A rescue spreader of 12 kg hangs from a carrying handle clamped round its neck. The handle is the upper half of the clamp; you design the lower half.

The neck is 89 mm across, and the seat for the clamp is 16.3 mm long between its shoulders. Measured from the neck's axis, the handle's joint faces lie 0.3 mm above it. Each is 16 mm wide along the neck, with an M5 hole midway, 8.5 mm deep, 48.75 mm to the side. Two bought knob screws come up from below: an M5 stud 16 mm long under an 8 mm steel shoulder 32 mm long.

Tightened by hand, the clamp must grip the neck. Slackened, it must let the handle swing round. Keep within 57 mm of the axis, so that the tool still lies on its body. Low cost; outdoors. 400 a year.

Half a ring does the job: 89 mm bore, 106 mm outside, 16 mm wide, so it drops into the 16.3 mm seat.

The joint faces stop 0.3 mm below the axis. With the handle's own 0.3 mm that leaves a 0.6 mm gap, so the screws squeeze the neck before the halves can meet.

Each screw passes a 5.5 mm hole, and its shoulder bears on a seat 9 mm below the axis. From there the 16 mm stud reaches 6.7 mm into the handle's thread. The counterbore is 8.6 mm wide for the 8 mm shoulder. It breaks out through the band's side, which does no harm, as the seat still carries the shoulder.

The tool's weight, some 120 N, and its jerks are the smaller load. Tightened by hand with some 2 N m, each screw pulls with about 2 / (0.2 × 0.005) = 2000 N. Its shoulder bears on some 25 mm² of the seat, which makes 80 MPa. 6061-T6 yields at 240 MPa or more, so plain plate will do. The band is milled with 0.8 mm chamfers on its outer rims, tumbled and polished.

The part in OpenSCAD (millimetres):

```openscad
// Band. The neck's axis is Z, and Y points down, away from the handle.

$fn = 96;

EDGE = 0.8;
NECK_D = 89;
BAND_D = 106;
BAND_W = 16;
CLAMP_GAP = 0.6;
KNOB_SEAT = 9;
KNOB_STEM = 8;
KNOB_Y = (BAND_D + NECK_D) / 4;

eps = 0.01;

// Half of the clamp round the neck, lying flat.
module clamp_half(d) {
    intersection() {
        rotate_extrude($fn = 360)
            polygon([
                [NECK_D / 2, 0],
                [d / 2 - EDGE, 0],
                [d / 2, EDGE],
                [d / 2, BAND_W - EDGE],
                [d / 2 - EDGE, BAND_W],
                [NECK_D / 2, BAND_W]
            ]);
        translate([-d, CLAMP_GAP / 2, -1])
            cube([2 * d, d, BAND_W + 2]);
    }
}

// Stem hole along Y, counterbored from the seat outwards.
module knob_hole() {
    rotate([-90, 0, 0]) {
        cylinder(d = 5.5, h = KNOB_SEAT + eps);
        translate([0, 0, KNOB_SEAT])
            cylinder(d = KNOB_STEM + 0.6, h = BAND_D / 2 - KNOB_SEAT);
    }
}

module band() {
    difference() {
        clamp_half(BAND_D);
        for (x = [KNOB_Y, -KNOB_Y])
            translate([x, 0, BAND_W / 2])
                knob_hole();
    }
}

band();
```
